Between the two windings on each limb of an oil-filled transformer there is a ring-shaped oil duct. Spacers keep it open along its whole height; this is one of them.

Measured from the limb's axis, the low-voltage winding ends at a radius of 63 mm and an insulating tube begins at 70. Above and below are end rings, 280 apart. Six grooves in each ring, 60° apart, let oil in and out of the duct; one is 40 wide, the others 16. One spacer stands midway between each two grooves and must not choke the flow.

The spacer keeps the tube centred and has no other load. It is part of the insulation between 10 kV and 400 V windings, tested with a 75 kV impulse. It lives in mineral oil at up to 100 °C, and is varnished in place with the coils. Six a limb, three limbs and 150 transformers make 2700 a year.

What is wanted is a straight insulating strip that oil can't harm. Laminated pressboard soaks up oil and insulates with it, and a strip of it only has to be sawn.

The section is 6.9 x 8 mm. The duct is 7 deep, but a flat face in a round tube touches at its corners first. With 6.9 they lie at √(69.9² + 4²) = 70.0, just at the tube's bore. A full 7 would put them at 70.1, and the tube would have to be forced on.

Six sticks of 8 cover 48 of the winding's 396 circumference, so 88% of its surface stays open to the oil. The nearest grooves are 30° away on either side and stay clear.

The length is 280, from ring to ring, so the tube is held over its whole height.

CAD program (build123d, mm):

```python
"""Duct stick."""

from functools import cache
from build123d import *

RUNNING = 0.1
WINDOW_H = 320
END_RING_T = 20
COIL_H = WINDOW_H - 2 * END_RING_T
DUCT_R = 63
BARRIER_R = 70
STICK_W = 8


def span(size, middle=0):
    return middle - size / 2, middle + size / 2


def block(xs, ys, zs, mode=Mode.ADD):
    with Locations((sum(xs) / 2, sum(ys) / 2, sum(zs) / 2)):
        Box(*(abs(b - a) for a, b in (xs, ys, zs)), mode=mode)


@cache
def make_duct_stick():
    with BuildPart() as part:
        block((DUCT_R, BARRIER_R - RUNNING), span(STICK_W), (0, COIL_H))
    return part.part


result = make_duct_stick()
```
